Each burner of a propane grill is fed by a jet screwed into its valve. A strap on the burner's air tube also fits round the jet, to keep the two in line; the tube's weight rests elsewhere.

Measured from the valve's end face, along the jet:

- Valve thread M8 x 1, 11 mm deep.
- A loose strap on the tube, with an 8.8 mm hole, sits from 5.2 to 6.7 mm out. It slides slightly as the burner heats.
- The tube's mouth is 19.2 mm out. The jet must end just short of it, so air can enter all round.
- The burner is slid on blind, tilted by up to 7°.
- At least 5 kW from propane at 2.74 kPa.
- Must seal in the valve and come out with a spanner.

Needed: 4,000 a year.

Heat output gives the hole. Propane at 2.74 kPa leaves at about 54 m/s; through 1.3 mm (1.33 mm²), with a discharge factor of 0.83 and 95 MJ/m³, that is 5.7 kW.

The 1.3 mm hole is only about 5 mm long. A 4 mm bore runs up behind it from the threaded end, so the small drill has little depth to hold.

Outside, an 8 mm cylinder from 4 to 8 mm out takes the strap with 0.4 mm of play all round. From there a cone narrows to 3 mm at the tip, 16 mm out. It guides the strap on when the burner arrives tilted, and it leaves 3 mm open before the tube.

An 11.11 mm hexagon, 4 mm thick, takes the spanner and forms the shoulder that stops on the valve. A 2 mm relief behind it lets the thread run out. The shoulder doesn't seal, as the valve's end is left as forged, and nor does a parallel thread alone: anaerobic pipe sealant, of a gas-rated grade that a spanner can break loose, goes on the M8 thread at each fitting. The part is turned from brass C360 hexagon bar, which needs no milling for the flats.

The part in FreeCAD (millimetres):

```python
"""Orifice."""

import math

import FreeCAD as App
import Part
from FreeCAD import Vector

JET_D = 1.3

ORIFICE_HEX, ORIFICE_BORE, ORIFICE_RELIEF = (11.112, 4), (4, 21), (6.6, 2)
ORIFICE_SHANK, ORIFICE_TIP = [(6.6, -10.7), (8, -10), (8, 0)], [(3, 16), (8, 8), (8, 4)]  # diameter, z; the long cone finds the burner's strap


def turned(*profile):
    """A profile of (radius, z), revolved about Z."""
    points = [Vector(r, 0, z) for r, z in profile]
    face = Part.Face(Part.makePolygon(points + points[:1]))
    return face.revolve(Vector(0, 0, 0), Vector(0, 0, 1), 360)


def drill_hole(d, depth, z):
    """The room that a twist drill leaves, up from z."""
    return turned((0, z), (d / 2, z), (d / 2, z + depth), (0, z + depth + 0.3 * d))


body = turned(
    (0, ORIFICE_SHANK[0][1]),
    *[(d / 2, z) for d, z in ORIFICE_SHANK + ORIFICE_TIP[::-1]],
    (0, ORIFICE_TIP[0][1]),
)
relief = turned(
    (ORIFICE_RELIEF[0] / 2, -ORIFICE_RELIEF[1]),
    (10 / 2, -ORIFICE_RELIEF[1]),
    (10 / 2, 0),
    (ORIFICE_RELIEF[0] / 2, 0),
)

hex_r = ORIFICE_HEX[0] / math.cos(math.pi / 6) / 2
corners = [
    Vector(hex_r * math.cos(i * math.pi / 3), hex_r * math.sin(i * math.pi / 3), 0)
    for i in range(6)
]
hexagon = Part.Face(Part.makePolygon(corners + corners[:1])).extrude(Vector(0, 0, ORIFICE_HEX[1]))
jet = Part.makeCylinder(JET_D / 2, ORIFICE_TIP[0][1])

orifice = (
    hexagon.fuse(body)
    .cut(relief)
    .cut(jet)
    .cut(drill_hole(*ORIFICE_BORE, ORIFICE_SHANK[0][1]))
    .removeSplitter()
)

result = orifice
Part.show(result)
```
